- The upper frame of a portable marking machine is an upturned U of 3 mm steel, open at the back. This part joins its two side plates there and holds the cover's rear wall.
- The side plates are 232 mm apart inside. Their rear edge ends 69 mm below the top of the deck; the part sits just above that end, flush with the edge.
- Datum: middle of the part's rear face. The cover's wall lies 5 mm behind it.
- Two M3 cover screws arrive at x = -86 and -12, 3 mm below the datum.
- A 160 N lift on one handle spreads the side plates with about 100 N.
- The frame is zinc plated once it is complete. 600 a year.

A 100 N pull hardly loads any steel strip: at the weakest section, 14 x 3 mm beside a 6 mm hole, it makes 2 MPa. So ease of joining decides the thickness, and I use the frame's own 3 mm S235. It welds to the side plates without a change of settings, and takes the same zinc afterwards.

The strip is 232 x 20 mm, cut flat by laser with no bends. Its length is the distance between the plates, so it also sets their spacing during welding.

Two 4.2 mm holes take pressed-in M3 standoffs, 8 mm long. They go through the 3 mm strip and bridge the 5 mm to the cover, so its thin wall is not drawn inward when the screws are tightened. Three 6 mm holes lie to the right.

CAD program (CadQuery, mm):

```python
"""Rear tie, drawn lying on its rear face. In the frame y is up, z points to the front, and x runs to the right as seen from the front."""

import cadquery as cq

SHEET = 3
BASE_W = 232
CHEEK_Z = 118
TIE_H, TIE_HOLE_XS, TIE_HOLE_D = 20, (58, 70, 82), 6
CLINCH_HOLE = 4.2
REAR_SCREW_XS = (-86, -12)
REAR_SCREW_Z = 125

tie = (
    cq.Workplane("XY")
    .rect(BASE_W, TIE_H)
    .pushPoints([(x, 0) for x in TIE_HOLE_XS])
    .circle(TIE_HOLE_D / 2)
    .pushPoints([(x, REAR_SCREW_Z - CHEEK_Z - TIE_H / 2) for x in REAR_SCREW_XS])
    .circle(CLINCH_HOLE / 2)
    .extrude(SHEET)
)

result = tie
```
